In a starter's solenoid a copper disc joins two studs and passes up to about 800 A. The disc rides on a brass rod that is earthed through its spring. This part keeps the two apart.

- Disc: 3 mm thick, with an 8 mm hole. The part must stay in it.
- Rod: 5 mm diameter. Disc and part slide 1.5 mm along it at each start, and must not jam.
- Contact spring: 7.6 mm outside, 5.4 mm inside, also earthed. It presses on the disc's front side, through this part, with 32 to 45 N.
- The disc's rear side rests on a separate insulating washer, which needs a flat surface.
- The contacts spark and grow hot; the air around the starter reaches 120 °C.
- 50,000 a year.

Both the rod and the spring must be kept off the live disc, so the part is a sleeve with a flange. It is moulded from PPS with 40% glass, because it touches copper that carries up to 800 A and must not creep under the spring when warm.

The sleeve is 3 mm long, as thick as the disc, so it ends flush and the washer lies flat. At 8.04 mm diameter it is a light press fit in the 8 mm hole: the 0.04 mm of interference squeezes the wall to about 105 MPa at the bore. At 8.08 mm it would be about 210 MPa, close to what this plastic bears. A 0.3 mm chamfer at the free end leads the sleeve in, as the edge of the hole would shave a square end. In use the spring also holds the part in the disc.

The bore is moulded at 5.24 mm, and the wall between is 1.4 mm. Pressing closes the bore by about 0.04 mm, which leaves 0.20 mm of play on the rod.

The flange is 12 mm across and 1.5 mm thick. It reaches 2.2 mm beyond the spring all round, so a spring that sits off centre still can't touch the copper.

The mould parts at the flange, and a pin forms the bore.

CAD program (FreeCAD, mm):

```python
"""Bridge bush."""

import FreeCAD as App
import Part
from FreeCAD import Vector

PRESS = 0.04  # interference on the diameter
LEAD_IN = 0.3  # chamfer at the sleeve's free end
ROD_END_D = 5
BRIDGE_T = 3
BRIDGE_BORE = 8

sleeve_r = (BRIDGE_BORE + PRESS) / 2

lead_in = Part.makeCone(sleeve_r - LEAD_IN, sleeve_r, LEAD_IN)
sleeve = Part.makeCylinder(sleeve_r, BRIDGE_T - LEAD_IN, Vector(0, 0, LEAD_IN))
flange = Part.makeCylinder(6, 1.5, Vector(0, 0, BRIDGE_T))
bore = Part.makeCylinder(ROD_END_D / 2 + 0.12, BRIDGE_T + 1.5)

result = lead_in.multiFuse([sleeve, flange]).cut(bore).removeSplitter()
Part.show(result)
```
